The emergency stop at a rear corner of our robot has a 60 mm mushroom head, and we don't want it sticking out where a rack leg could hit it. Design a bright yellow surround that sinks it into the black ABS cover, which you may cut open.

Datum: the point where the button's axis meets the cover's outer face, square to it. The cover is 3 thick, leans in by 2.7 degrees, and is no simple curve here: a corner radius of 112 covers some 40 degrees, then runs into a 401 radius on one side and a nearly flat flank on the other. At a crease 38 above the datum it starts to curve in towards the roof, by some 10 in the next 24 of height. The button needs a 22.5 mm hole, and its head's top is 35 above its seat. A steel post, whose top is 22 below the button's axis, stands 26.5 behind the cover's outer face to take the blow of a fist. A gloved hand must get round the head to twist it free. 300 a year.

The post sets the depth. A cup 26 deep stops 0.5 in front of it, so under a hard blow the lower part of the 3 mm floor soon rests on steel. The button then sits 23 below the surface, and its head stands out by 12 instead of 35.

The cup is 92 across outside and 86 inside. That leaves 13 mm round the head for fingers.

The corner and the 401 radius meet within the dish's width, and the crease crosses it near the top, so a flat flange would gap. The flange is a saddle that follows the cover all round at 0.1 mm, room for the adhesive. It is 102 across and about 3 thick, and covers the cut edge of the hole.

That saddle, with an even floor, is why I mould this piece: sheet forming would thin the cup just where the blow lands. The tool is small. The walls have 2 degrees of draft, and the ABS is yellow right through and bonds well to the cover.

CAD program (build123d, mm):

```python
"""Stop dish."""

import functools
import math
from build123d import *

HALF_TURN = Rot(0, 0, 180)
WALL = 3
CROWN = 4000
HEM_Z, CREASE_Z, ROOF_Z = 24, 196, 291
SKIRT = [(HEM_Z, 407, 334, 118), (CREASE_Z, 399, 326, 110)]
SHOULDER = [SKIRT[1], (220, 388, 325, 125), (242, 371, 323, 150), (262, 351, 318, 180), (276, 332, 311, 205), (286, 314, 302, 225), (ROOF_Z, 292, 286, 230)]
LEAN = math.degrees(math.atan2(SKIRT[0][1] - SKIRT[1][1], CREASE_Z - HEM_Z))
STOP_Z, STOP_ANGLE, DISH_D, DISH_RIM, DISH_DEPTH, DISH_FLOOR, DISH_GLUE, DISH_DRAFT = 158, 57, 92, 102, 26, 3, 0.1, 2


def turned(profile):
    """A body of revolution about z, from points of diameter and height."""
    with BuildPart() as part:
        with BuildSketch(Plane.XZ):
            Polygon(*[(d / 2, z) for d, z in profile], align=None)
        revolve(axis=Axis.Z)
    return part.part


def corner_centre(radius, half, corner):
    y = ((CROWN - corner) ** 2 - (radius - corner) ** 2 - (CROWN - half) ** 2) / (2 * (CROWN - half))
    return Vector(math.sqrt((radius - corner) ** 2 - y * y), y)


def plan(z, radius, half, corner):
    """The outline at one height: a circle with two crowned sides and four blends."""
    centre = corner_centre(radius, half, corner)
    end = centre * (radius / (radius - corner))
    side = centre + (centre - Vector(0, half - CROWN)).normalized() * corner
    middle = centre + ((end + side) / 2 - centre).normalized() * corner
    quarter = [Vector(radius, 0), end, middle, side, Vector(0, half)]
    upper = quarter + [Vector(-p.X, p.Y) for p in quarter[-2::-1]]
    ring = [Vector(p.X, p.Y, z) for p in upper] + [Vector(p.X, -p.Y, z) for p in upper[-2:0:-1]]
    return Face(Wire([Edge.make_three_point_arc(ring[k - 1], ring[k], ring[k + 1]) for k in range(0, 16, 2)]))


def skirt_row(z, inset=0):
    less = (z - HEM_Z) * math.tan(math.radians(LEAN)) + inset
    return (z, *(size - less for size in SKIRT[0][1:]))


def on_skirt(where, z, value):
    """A plane on the skirt, its z outward and its y up: on an "end" by bearing, on a front "corner" by the normal's bearing, on the left "side" by x."""
    _, radius, half, corner = skirt_row(z)
    if where == "side":
        value = math.degrees(math.acos(value / CROWN))
    centre, reach = {"end": (Vector(), radius), "corner": (corner_centre(radius, half, corner), corner), "side": (Vector(0, half - CROWN), CROWN)}[where]
    return Pos(centre.X, -centre.Y if value < 0 else centre.Y, z) * Rot(0, 0, value) * Pos(reach, 0, 0) * Rot(0, -LEAN, 0) * Plane.YZ.location


TAIL_STOP = HALF_TURN * on_skirt("corner", STOP_Z, STOP_ANGLE)


@functools.cache
def skin(inset=0):
    """The robot's outer body, or the room that lies so far inside it."""
    rows = [skirt_row(CREASE_Z, inset)]
    for below, (z, radius, half, corner), above in zip(SHOULDER, SHOULDER[1:], SHOULDER[2:]):
        slopes = [math.atan2(below[i] - above[i], above[0] - below[0]) for i in (1, 2)]
        drop = inset * math.sin(min(slopes))
        radial, lateral = ((inset - drop * math.sin(slope)) / math.cos(slope) for slope in slopes)
        rows.append((z - drop, radius - radial, half - lateral, corner - inset))
    rows.append((ROOF_Z - inset, *(size - inset / 5 for size in SHOULDER[-1][1:])))
    with BuildPart() as body:
        loft([plan(*skirt_row(0, inset)), plan(*rows[0])])
        loft([plan(*row) for row in rows])
    return body.part


STOP_HOLE = 22.5  # the standard 22 mm panel hole


def drafted(diameter, low, high, draft, corner=0):
    """A round body that has this diameter on z = 0 and widens upward."""
    across = lambda z: diameter + 2 * z * math.tan(math.radians(draft))
    with BuildPart() as body:
        add(turned([(0, low), (across(low), low), (across(high), high), (0, high)]))
        if corner:
            fillet(body.faces().sort_by(Axis.Z)[0].edges(), corner)
    return body.part


def dish_cup(inset=0):
    return drafted(DISH_D - 2 * inset, inset - DISH_DEPTH, 2 * WALL, DISH_DRAFT, DISH_FLOOR + 1.5 - inset)


def dish_seat(place, height):
    """The robot's body, grown by so much, as the dish at this place sees it."""
    return place.inverse() * skin(-height)


place = TAIL_STOP

with BuildPart() as dish:
    add(drafted(DISH_RIM, -DISH_DEPTH, 2 * WALL, -DISH_DRAFT))
    add(dish_seat(place, DISH_GLUE), mode=Mode.SUBTRACT)
    add(dish_cup())
    add(dish_seat(place, WALL), mode=Mode.INTERSECT)
    add(dish_cup(DISH_FLOOR), mode=Mode.SUBTRACT)
    Hole(STOP_HOLE / 2)

result = dish.part
```
